Inside a sealed box, a 2.6 kg battery stands on a flat plate and must stay put if the raft is knocked or tipped: allow 130 N upward. The same part has to carry the solar charge controller above the battery. We need five a year.

Datum is the plate's top, under the battery's centre. The battery is 167 mm in x, 181 mm in y and 77 mm high. Two chocks screwed to the plate, 0.5 mm from its ends, already stop it in y. Its two posts are at x = ±55, y = -78.5, under rubber boots of 18 mm diameter that must stay reachable. A 3 mm foam cushion, squeezed to 2 mm, goes on top of the battery.

The plate has M4 threads at x = ±103, y = ±45. The controller is 36 mm high, with four M3 holes at 127 x 80 mm. The box's walls are at x = ±117, and its lid is 119.8 mm above the plate.

Height is the tight limit: 119.8 mm less 36 mm for the controller leaves 83.8 mm. Battery and squeezed cushion take 79 mm, so a 3 mm sheet tops out at 82 mm and leaves 1.8 mm under the lid.

One strip of 5052-H32, laser cut and folded four times, makes a hat with two feet. This alloy bends well at a 3 mm inner radius. The hat is 174 mm wide inside, so the bends clear the battery, and its feet end at x = ±111, inside the walls.

It is 120 mm wide in y. Its edge at -60 mm stays 9.5 mm clear of the terminal boots, so the leads come off with the bridge in place.

With 130 N at mid-span the top sees 130 x 174 / 4 = 5.7 N m, or about 31 MPa on 180 mm³. The controller screws into four M3 threads tapped through the sheet, so no nuts sit over the battery.

CAD program (CadQuery, mm):

```python
"""Battery bridge. A hat that holds the battery down and carries the charge controller."""

import cadquery as cq

BATTERY_SIZE = (167, 181, 77)
CUSHION_GAP = 2
BRIDGE_H = BATTERY_SIZE[2] + CUSHION_GAP
BRIDGE_T, BRIDGE_W, BRIDGE_R, BRIDGE_PITCH = 3, 120, 3, (206, 90)
BRIDGE_IN = BATTERY_SIZE[0] / 2 + BRIDGE_R + 0.5
CHARGER_PITCH = (127, 80)

BRIDGE_END = BRIDGE_PITCH[0] / 2 + 8

top, x = BRIDGE_H, BRIDGE_IN
half = [(x, top), (x, 0), (BRIDGE_END, 0), (BRIDGE_END, BRIDGE_T), (x + BRIDGE_T, BRIDGE_T), (x + BRIDGE_T, top + BRIDGE_T)]


def at_corners(*corners):
    """A test for the edges that run along Y through these corners, on either side."""
    return lambda e: any(abs(abs(e.Center().x) - u) < 0.01 and abs(e.Center().z - v) < 0.01 for u, v in corners)


part = (
    cq.Workplane("XZ")
    .polyline(half + [(-u, v) for u, v in reversed(half)])
    .close()
    .extrude(BRIDGE_W / 2, both=True)
)
part = part.edges("|Y").filter(at_corners(half[0], half[4])).fillet(BRIDGE_R)
part = part.edges("|Y").filter(at_corners(half[1], half[5])).fillet(BRIDGE_R + BRIDGE_T)

result = (
    part.copyWorkplane(cq.Workplane("XY", origin=(0, 0, BRIDGE_H + BRIDGE_T)))
    .rarray(*BRIDGE_PITCH, 2, 2)
    .hole(4.5)
    .copyWorkplane(cq.Workplane("XY", origin=(0, 0, BRIDGE_H + BRIDGE_T)))
    .rarray(*CHARGER_PITCH, 2, 2)
    .hole(3, BRIDGE_T + 2)
)
```
